A 35 kg bench cabinet stands on this part, which also ties its outer housing to the dark chamber inside. Measured from the middle of the front edge (x across, y to the rear), the housing covers 380 x 380 mm with rear corners of 15 mm radius. It has M4 nuts above its 1.2 mm floor flanges at x ±180, y 50 and 315. The chamber's 1.2 mm floor is held by M4 screws from above at x ±135, y 130 and 330. Four bought rubber feet, 26 mm across and 12 high, each with an M4 x 12 screw from below, 5 mm of it inside the foot, must stand wide and far forward, because a drawer and a door open to the front. On an uneven bench two feet may carry everything, 172 N each. The part may be up to 12 mm thick, its edges are in view, and it is wiped with water and ethanol. We need 300 a year.

The part has to be flat, stiff and threaded, and its edge is seen, so I mill it from 8 mm 6061 plate and anodise it black. Eight millimetres lets the foot screws engage 7 mm of M4 thread without inserts.

All the screws lie near the sides. The middle can therefore go: an opening of 246 x 316 mm with 20 mm corners saves 1.7 kg. It leaves 67 mm at each side and 32 mm at front and back.

The feet go to x ±160, y 22 and 355, close to the corners, to resist tipping. The four housing screws come from below, so their holes are countersunk to 9 mm and the heads stay flush. The chamber's four holes are tapped M4.

The rear corners follow the housing's 15 mm. The front ones have 5 mm, just more than the 4 mm chamfer that runs round the lower edge, so that the chamfer can turn the corner.

The part in build123d (millimetres):

```python
"""Base. z = 0 is the bench; on its feet the plate lies from z = 12 to 20."""

from build123d import *

M4_CLEAR = 4.5
M4_SINK = 8.96
X = 190
BACK = 380
CORNER = 15
FOOT_H, BASE_T, BASE_CHAMFER = 12, 8, 4
SHELL_SCREWS = [(s * (X - 10), y) for s in (-1, 1) for y in (50, 315)]
FEET = [(s * 160, y) for s in (-1, 1) for y in (22, 355)]
FLOOR_SCREWS = [(s * 135, y) for s in (-1, 1) for y in (130, 330)]  # behind the open drawer
UP = (0, 0, 1)
DOWN = (0, 0, -1)
CUT = Mode.SUBTRACT


def at(point, way=UP):
    return Plane(point, z_dir=way).location


def rods(d, length, points=((0, 0, 0),), way=UP, mode=Mode.ADD):
    with Locations(*[at(p, way) for p in points]):
        Cylinder(d / 2, length, align=(Align.CENTER, Align.CENTER, Align.MIN), mode=mode)


def rounded_plate(length, width, t, r):
    with BuildPart() as p:
        with BuildSketch():
            RectangleRounded(length, width, r)
        extrude(amount=t)
    return p.part


def plinth(y, round_end):
    """Black plate under the cabinet, chamfered below."""
    with BuildPart() as p:
        with BuildSketch(Plane.XY.offset(FOOT_H)) as s:
            with Locations((0, sum(y) / 2)):
                Rectangle(2 * X, y[1] - y[0])
            ends = s.vertices().group_by(Axis.Y)
            fillet(ends[round_end], CORNER)
            fillet(ends[1 - round_end], BASE_CHAMFER + 1)
        extrude(amount=BASE_T)
        chamfer(p.edges().group_by(Axis.Z)[0], BASE_CHAMFER)
    return p.part


def sunk_holes(d, sink, points, way):
    with Locations(*[at(q, way) for q in points]):
        CounterSinkHole(d / 2, sink / 2, depth=12, counter_sink_angle=90)


with BuildPart() as p:
    add(plinth((0, BACK), 1))
    with Locations((0, BACK / 2, FOOT_H)):
        add(rounded_plate(246, 316, BASE_T, 20), mode=CUT)  # saves weight
    sunk_holes(M4_CLEAR, M4_SINK, [(*q, FOOT_H) for q in SHELL_SCREWS], DOWN)
    rods(4, BASE_T, [(*q, FOOT_H) for q in FEET + FLOOR_SCREWS], mode=CUT)  # M4

result = p.part
```
